This is the carrying shell of an indoor conveyor roller, 48.3 mm in diameter to match its neighbours. It spans 448.3 mm between the shoulders of two plastic bearing housings. Each housing enters 15 mm with a sleeve of 45.4 mm (+0.22), and over the 7.5 mm next to the shoulder the sleeve narrows in a curve to a 43.4 mm neck; the shoulder is 46.4 mm across. The shell must grip both housings and never let them out under 100 N of side thrust. Round belts of 4.8 mm run 37.2 mm from one end and 28.2 and 78.2 mm from the other, and must stay below the goods. The load is 300 N at mid-length, with the bearing planes 5.8 mm inside the ends. Yearly need: 100,000, in a light and cheap roller.

Galvanised tube with a 1.7 mm wall is sawn to length. Under 300 N at mid-length the stress there is 300 × 436.7/4 over 2,800 mm³, or 12 MPa, so a thicker wall would only add mass.

Both ends are bored to 45.2 mm for 16 mm, which clears the weld bead and gives the sleeves at least 0.17 mm of grip. The bore's edge is only deburred, so the end lands flat on the housing's shoulder.

The grooves are 5.15 mm deep, far more than the wall, so they are rolled. A 38 mm root keeps the belt's top 0.35 mm below the surface. Radii of 4 mm in the root and 6 mm at the shoulders spare the zinc, and the nearest groove starts 19 mm from the end, clear of the housing.

Once the housings are in, the last 7.5 mm is curled inward at 30 mm radius. The bore closes to 43.2 mm at its edge, behind the sleeve.

CAD program (CadQuery, mm):

```python
"""Tube."""

from math import asin, cos, sin, sqrt
import cadquery as cq

LENGTH = 469.9  # whole roller, over the seal caps that close its two ends
CAP_OUT = 4.8  # each cap stands out so far beyond its housing's rim
SPAN = LENGTH - 2 * CAP_OUT  # over both rims
TUBE_R = 24.15
WALL = 1.7
SEAT_WALL, BORE_L = 1.55, 16  # each end is bored for its housing, which also takes off the weld bead
RIM_H = 6  # the housing's rim stays outside the tube, and its shoulder meets the tube's end
TUBE_L = SPAN - 2 * RIM_H
TUBE_EDGE, BORE_EDGE = 0.3, 0.1  # the bore is only deburred, so that the end lands flat on the rim
CURL_L, CURL_R = 7.5, 30
SINGLE_AT, PAIR_AT, PAIR_PITCH = 48, 39, 50  # groove centres, from the nearer cap's face
GROOVES = [z - CAP_OUT - RIM_H for z in (SINGLE_AT, LENGTH - PAIR_AT - PAIR_PITCH, LENGTH - PAIR_AT)]
ROOT_R, GROOVE_R, SHOULDER_R = 19, 4, 6  # takes a 3/16 in round belt, which lies below the surface
ROOT_WALL = 1.5  # thinned by rolling


def curled(r):
    """Radius at the tube's end of the layer that lay at r before curling."""
    bend = CURL_R - (TUBE_R - r)
    return r - bend + sqrt(bend**2 - CURL_L**2)


def tube_skin(depth, root_depth, edge):
    """Solid from the axis to the layer that lies so deep in the plain wall and at the grooves' roots.

    Its ends are chamfered by edge, or flared where edge is negative.
    """
    r = TUBE_R - depth
    bend = CURL_R - depth
    end_r = curled(r) - edge
    angle = asin(CURL_L / bend) - abs(edge) / bend  # of the curl that the chamfer leaves

    def curl(a):
        return r - bend + bend * cos(a), CURL_L - bend * sin(a)

    curl_r, curl_z = curl(angle)
    skin = (
        cq.Workplane("XZ")
        .moveTo(end_r, 0)
        .lineTo(curl_r, curl_z)
        .threePointArc(curl(angle / 2), (r, CURL_L))
    )

    # each shoulder's arc is tangent to the plain wall and to the groove
    groove_r, shoulder_r = GROOVE_R + root_depth, SHOULDER_R - depth
    reach = groove_r + shoulder_r
    dx = ROOT_R + GROOVE_R - (r - shoulder_r)
    dz = sqrt(reach**2 - dx**2)
    meet_r = ROOT_R + GROOVE_R - dx * groove_r / reach
    meet_z = dz * groove_r / reach
    for z in GROOVES:
        skin = (
            skin.lineTo(r, z - dz)
            .tangentArcPoint((meet_r, z - meet_z), relative=False)
            .threePointArc((ROOT_R - root_depth, z), (meet_r, z + meet_z))
            .tangentArcPoint((r, z + dz), relative=False)
        )

    return (
        skin.lineTo(r, TUBE_L - CURL_L)
        .tangentArcPoint((curl_r, TUBE_L - curl_z), relative=False)
        .lineTo(end_r, TUBE_L)
        .lineTo(0, TUBE_L)
        .lineTo(0, 0)
        .close()
        .revolve(360, (0, 0), (0, 1))
    )


outside = tube_skin(0, 0, TUBE_EDGE)
inside = tube_skin(WALL, ROOT_WALL, -BORE_EDGE)
between = cq.Workplane("XY", origin=(0, 0, BORE_L)).circle(TUBE_R).extrude(TUBE_L - 2 * BORE_L)
seats = tube_skin(SEAT_WALL, ROOT_WALL, -BORE_EDGE).cut(between)

result = outside.cut(inside).cut(seats)
```
